We need the driven gear on the hollow input shaft of a robot's forearm reducer. Datum: the end face of that shaft, distances away from the reducer.

- Shaft end: 38 outside, 29 bore, six M3 threads 5.2 deep on a 33.5 circle.
- Pinion: 22 teeth, module 1, 20°, axis 33 off, teeth from 7 to 16, cut 0.07 thinner than half the pitch.
- Lip seal for a 27 mm shaft, from 19.5 to 26.5, where the housing's wall begins. The housing's bore round the gear is 49.
- A plastic tube, 22.8 outside, which hardly turns, carries cables through the middle and must not be touched.

Speed is 2,750 rpm on fast moves. Peak torque is 2 N m, reversing, in grease. Keep the play between the teeth at 0.14 mm. Yearly need: 150.

Centres of 33 and a 22-tooth pinion fix 44 teeth, 46 over the tips, with 1.5 to the housing. At 2 N m the tooth force is only 90 N, so a face of 8 is plenty and sits inside the pinion's 9.

The tight place is the middle. The bore is 24, which leaves 0.6 round the cable tube. Outside it the seal wants 27, so the hub's wall is just 1.5. It carries no torque, only the lip, so that is acceptable.

The lip runs at π × 0.027 × 46 = 3.9 m/s. The wheel is therefore made of 16MnCr5, case-hardened, with the hub ground. The spigot, 4 long, is ground too, since it centres the teeth in the reducer's bore.

Six M3 × 20 screws pass beside the hub through 15.5 mm of wheel and reach 4.5 into the shaft. Their heads sit on the gear's end face, inside the teeth.

CAD program (CadQuery, mm):

```python
"""J4 wheel. z = 0 is the hub's free end and z runs toward the reducer; the shaft's end face, the brief's datum, lies at z = 26."""

import math
import cadquery as cq

PLAY = 0.04  # off the diameter of a pilot
LEAD_IN = 0.5  # chamfer of bores and spigots
CLEAR = {3: 3.4, 4: 4.5, 5: 5.5, 6: 6.6, 8: 9, 10: 11, 12: 13.5, 14: 15.5, 25: 25.5, 30: 30.5}
J4_LIP_SEAL = (27, 37, 7)
ELBOW_FRONT = 88
J4_MODULE = 1
J4_WHEEL_TEETH = 44
J4_TEETH_X = (48.5, 57.5)
J4_BACKLASH = 0.14  # of the module: the centres may close by 0.19, and four pilots and the run-out of hardened teeth take 0.15 at most
J4_INPUT, J4_BORE, J4_INPUT_PCD = (38, 33.5), 29, 33.5  # input end: diameter, depth below the seat
WHEEL_ROOM_X = 45
WHEEL_BORE = 24
COLLAR_PLATE = (112, 120, 10)


def teeth(module, count, z, backlash):
    """Involute spur gear, 20 degrees, with a tooth on +x."""
    r = module * count / 2
    base, root, tip = r * math.cos(math.radians(20)), r - 1.25 * module, r + module
    involute = lambda at: math.tan(a := math.acos(min(base / at, 1))) - a
    half = lambda at: (math.pi - backlash) / (2 * count) + involute(r) - involute(at)
    polar = lambda at, a: (at * math.cos(a), at * math.sin(a))
    radii = [root + (tip - root) * k / 5 for k in range(6)]
    step = 2 * math.pi / count
    outline = cq.Workplane("XY", origin=(0, 0, z)).moveTo(*polar(root, -half(root)))
    for k in range(count):
        a = k * step
        outline = (
            outline.spline([polar(at, a - half(at)) for at in radii[1:]], includeCurrent=True)
            .lineTo(*polar(tip, a + half(tip)))
            .spline([polar(at, a + half(at)) for at in radii[-2::-1]], includeCurrent=True)
            .lineTo(*polar(root, a + step - half(root)))
        )
    return outline.close()


J4_SEAT_X = ELBOW_FRONT + COLLAR_PLATE[2]
J4_SEAL_X = WHEEL_ROOM_X - J4_LIP_SEAL[2]
J4_WHEEL_X = J4_SEAL_X + 0.5  # the wheel's z = 0
J4_WHEEL_Z = [J4_TEETH_X[0] + 0.5 - J4_WHEEL_X, J4_TEETH_X[1] - 0.5 - J4_WHEEL_X]
J4_WHEEL_SEAT = J4_SEAT_X - J4_INPUT[1] - J4_WHEEL_X

z0, z1 = J4_WHEEL_Z
face = J4_WHEEL_SEAT

# The lip seal runs on its hub, and its spigot centres it in the reducer's hollow shaft
hub = cq.Workplane("XY").circle(J4_LIP_SEAL[0] / 2).extrude(z0)
gear = teeth(J4_MODULE, J4_WHEEL_TEETH, z0, J4_BACKLASH).extrude(z1 - z0)
flange = cq.Workplane("XY", origin=(0, 0, z1)).circle((J4_INPUT[0] + 2) / 2).extrude(face - z1)
pilot = cq.Workplane("XY", origin=(0, 0, face)).circle((J4_BORE - PLAY) / 2).extrude(4)
bore = cq.Workplane("XY").circle(WHEEL_BORE / 2).extrude(face + 4)

wheel = hub.union(gear).union(flange).union(pilot).cut(bore)

inner, outer = cq.selectors.RadiusNthSelector(0), cq.selectors.RadiusNthSelector(-1)
wheel = wheel.faces("<Z").edges(inner).chamfer(0.3)
wheel = wheel.faces("<Z").edges(outer).chamfer(0.6)
wheel = wheel.faces(">Z").edges(outer).chamfer(LEAD_IN)
wheel = wheel.faces(">Z").edges(inner).chamfer(1)

screws = (
    cq.Workplane("XY", origin=(0, 0, z0))
    .polarArray(J4_INPUT_PCD / 2, 0, 360, 6)
    .circle(CLEAR[3] / 2)
    .extrude(face - z0)
)

result = wheel.cut(screws)
```
